- Upper of two plates, 43 mm apart, that close a drone's six-sided hub. Outdoor use; 200 a year.
- Datum: hub centre, arm 1 on +x.
- Six hinge brackets, 60° apart, 33 mm wide. M2.5 threads at radius 143.8, 163.8 and 183.8, 13.5 either side; spigots 4.16 × 1.8 high round the inner four. Each bracket pushes inward with 2.1 kN.
- Latch stems, 6 wide, radius 164.3 to 168.3; they move 5 inward, 0.5 outward.
- Six 1 mm walls, mid-plane at 152.5; 10 mm tabs 44 either side of mid-flat.
- M2.5 fixings: posts at radius 66 on the arm lines and at (±108.5, ±41 and ±71); cover at (±83, ±57), (0, ±86).
- Controller: M3, 45 mm square; leads rise around it.
- Plugs 21 × 10 at (±29, 126), screws 17 apart.
- Aerials, 5 mm, at (±135, −50).
- Key access at (±83.5, ±31 and ±93, each ±3.75) and (±41 ± 3.75, −121).

The brackets' push decides the plate. Four spigots share 2.1 kN, so each presses with 530 N on about 1.2 mm of plain hole wall, or 106 MPa. Carbon twill in epoxy, 2 mm thick and good for 500 MPa, carries that at low weight, and a router cuts it without tooling.

The spigot holes are 4.2 mm, only 0.04 over the spigots, because they set the arm's direction. Most other M2.5 screws get 2.7 mm holes.

The hexagon is 315 mm across flats, which covers the walls with 4.5 mm to spare. At each corner a lug 33 mm wide runs out to radius 189 to hold the third pair of bracket screws.

Six 36 mm windows at radius 56 let leads up to the controller, with 20 mm webs between them. The cover's screws take broaching nuts in 4.2 mm holes. Latch slots, tab slots and spigot holes are chamfered 0.3 mm underneath, where everything enters as the hub is closed.

The model, in CadQuery:

```python
"""Top plate."""

import math
import cadquery as cq


def sin(degrees):
    return math.sin(math.radians(degrees))


def cos(degrees):
    return math.cos(math.radians(degrees))


M25_CLEAR = 2.7
M3_CLEAR = 3.2
PRESS_NUT_HOLE = 4.2
LEAD_IN = 0.3  # chamfer at the mouth of a bore
SPAN, ARMS = 1500, 6
ARM_L = 550
PLATE = 2
HUB_FLATS = 315
LUG_ROOT_R, LUG_R = 12, 2
WALL = 1
WALL_AT = 152
TAB_L, TAB_AT, TAB_PLAY = 10, 44, 0.1
PLUG_L, PLUG_W, PLUG_X, PLUG_Y, PLUG_SCREWS = 21.5, 10.5, 29, 126, 17  # cut-outs for XT90 plugs, which are 21 x 10
AERIAL_D, AERIAL_X, AERIAL_Y = 5, 135, -50
SPACER_R = 66  # six posts inside the hub
CONTROLLER_HOLES = 45  # square of holes for the flight controller
LEAD_WINDOW_R, LEAD_WINDOW_D = 56, 36  # ways for leads under the cover
RISE = 5
SOCKET_FACE = 8
SOCKET_WALL = 4
TUBE_LIFT = 0.3
SOCKET_FLOOR = SOCKET_FACE + SOCKET_WALL
TUBE_START = SOCKET_FLOOR + TUBE_LIFT
PIVOT_R = SPAN / 2 - (TUBE_START + ARM_L) * cos(RISE)
BRACKET_W = 33
BRACKET_POST = -2
BRACKET_SCREWS_X, BRACKET_SCREWS_Y = (-46, -26, -6), 13.5
SPIGOT_ROWS = 2
SPIGOT_HOLE = 4.2
LATCH_SLOT_FROM, LATCH_SLOT_TO, LATCH_SLOT_W = -32, -20.5, 6.6
POST_X = 108.5
POST_Y = (41, 71)
COVER_SCREW_X, COVER_SCREW_Y, COVER_SCREW_END = 83, 57, 86
PILLAR_SCREWS = 7.5
SIDE_PILLAR_X = 83.5
SIDE_PILLAR_PITCH = 62
SIDE_PILLARS = 4
REAR_PILLAR_X = 41
REAR_PILLAR_Y = -121
ANGLES = [k * 360 / ARMS for k in range(ARMS)]
FLATS = [a + 180 / ARMS for a in ANGLES]
SIDES = (0, 180)
BOTH = (1, -1)


def turned(x, y, angle):
    return x * cos(angle) - y * sin(angle), x * sin(angle) + y * cos(angle)


def bracket_screws(rows):
    return [turned(PIVOT_R + x, s * BRACKET_SCREWS_Y, a) for a in ANGLES for x in BRACKET_SCREWS_X[:rows] for s in BOTH]


TOP_SCREWS, SPIGOTS = bracket_screws(len(BRACKET_SCREWS_X)), bracket_screws(SPIGOT_ROWS)
LUG_SCREWS = [p for p in TOP_SCREWS if p not in SPIGOTS]
PLUG_HOLES = [(sx * PLUG_X, PLUG_Y + sy * PLUG_SCREWS / 2) for sx in BOTH for sy in BOTH]
SPACERS = [turned(SPACER_R, 0, a) for a in ANGLES]
DECK_POSTS = [(sx * POST_X, sy * y) for sx in BOTH for y in POST_Y for sy in BOTH]
COVER_SCREWS = [(sx * COVER_SCREW_X, sy * COVER_SCREW_Y) for sx in BOTH for sy in BOTH] + [(0, s * COVER_SCREW_END) for s in BOTH]
SIDE_PILLAR_Y = [(k - (SIDE_PILLARS - 1) / 2) * SIDE_PILLAR_PITCH for k in range(SIDE_PILLARS)]
PILLAR_POINTS = [(sx * SIDE_PILLAR_X, y + s * PILLAR_SCREWS / 2) for sx in BOTH for y in SIDE_PILLAR_Y for s in BOTH]
PILLAR_POINTS += [(sx * REAR_PILLAR_X + s * PILLAR_SCREWS / 2, REAR_PILLAR_Y) for sx in BOTH for s in BOTH]


def holes(plate, points, d):
    return plate.pushPoints(points).circle(d / 2).cutBlind(PLATE)


def from_axis(edge):
    return math.hypot(edge.Center().x, edge.Center().y)


# The hexagon with a lug at each corner
half = BRACKET_W / 2
root = (HUB_FLATS / 2 - half * sin(180 / ARMS)) / cos(180 / ARMS)
lug_end = PIVOT_R + BRACKET_POST + 1
lug = [(root, -half), (lug_end, -half), (lug_end, half), (root, half)]
mid_lug = (root + lug_end) / 2
plate = (
    cq.Workplane("XY")
    .polyline([turned(x, y, a) for a in ANGLES for x, y in lug])
    .close()
    .extrude(PLATE)
)
plate = plate.edges("|Z").filter(lambda e: from_axis(e) > mid_lug).fillet(LUG_R)
plate = plate.edges("|Z").filter(lambda e: from_axis(e) < mid_lug).fillet(LUG_ROOT_R)

# The ways for latches, tabs and spigots, chamfered on the lower face
latch = (
    cq.Workplane("XY")
    .box(LATCH_SLOT_TO - LATCH_SLOT_FROM, LATCH_SLOT_W, PLATE, centered=(True, True, False))
    .edges("|Z")
    .fillet(1.2)
    .val()
)
latches = (
    cq.Workplane("XY")
    .polarArray(PIVOT_R + (LATCH_SLOT_FROM + LATCH_SLOT_TO) / 2, 0, 360, ARMS)
    .eachpoint(lambda loc: latch.moved(loc))
)
tab_w = WALL + 2 * TAB_PLAY
tab_pair = (
    cq.Workplane("XY")
    .pushPoints([(0, TAB_AT), (0, -TAB_AT)])
    .slot2D(TAB_L + TAB_PLAY + tab_w, tab_w, 90)
    .extrude(PLATE)
    .val()
)
tabs = (
    cq.Workplane("XY")
    .polarArray(WALL_AT + WALL / 2, FLATS[0], 360, ARMS)
    .eachpoint(lambda loc: tab_pair.moved(loc))
)
plate = holes(plate.cut(latches).cut(tabs), SPIGOTS, SPIGOT_HOLE)
mouths = [e for wire in plate.faces("<Z").val().innerWires() for e in wire.Edges()]
plate = plate.newObject(mouths).chamfer(LEAD_IN)

tip = PLUG_L / 2 - PLUG_W / 4
plug = (
    cq.Workplane("XY")
    .polyline([(-PLUG_L / 2, -PLUG_W / 2), (tip, -PLUG_W / 2), (PLUG_L / 2, -PLUG_W / 4),
               (PLUG_L / 2, PLUG_W / 4), (tip, PLUG_W / 2), (-PLUG_L / 2, PLUG_W / 2)])
    .close()
    .extrude(PLATE)
    .edges("|Z and (not <X)")
    .fillet(2)
    .edges("|Z and <X")
    .fillet(1.2)
    .translate((PLUG_X, PLUG_Y, 0))
)
for a in SIDES:
    plate = plate.cut(plug.rotate((0, PLUG_Y, 0), (0, PLUG_Y, 1), a))

plate = holes(plate, [turned(LEAD_WINDOW_R, 0, a) for a in FLATS], LEAD_WINDOW_D)
plate = holes(plate, LUG_SCREWS + SPACERS + DECK_POSTS + PLUG_HOLES, M25_CLEAR)
plate = holes(plate, PILLAR_POINTS, M25_CLEAR)  # a key reaches the pillars' screws through these
plate = holes(plate, [(s * AERIAL_X, AERIAL_Y) for s in BOTH], AERIAL_D)
plate = holes(plate, COVER_SCREWS, PRESS_NUT_HOLE)
plate = plate.rarray(CONTROLLER_HOLES, CONTROLLER_HOLES, 2, 2).circle(M3_CLEAR / 2).cutBlind(PLATE)

result = plate
```
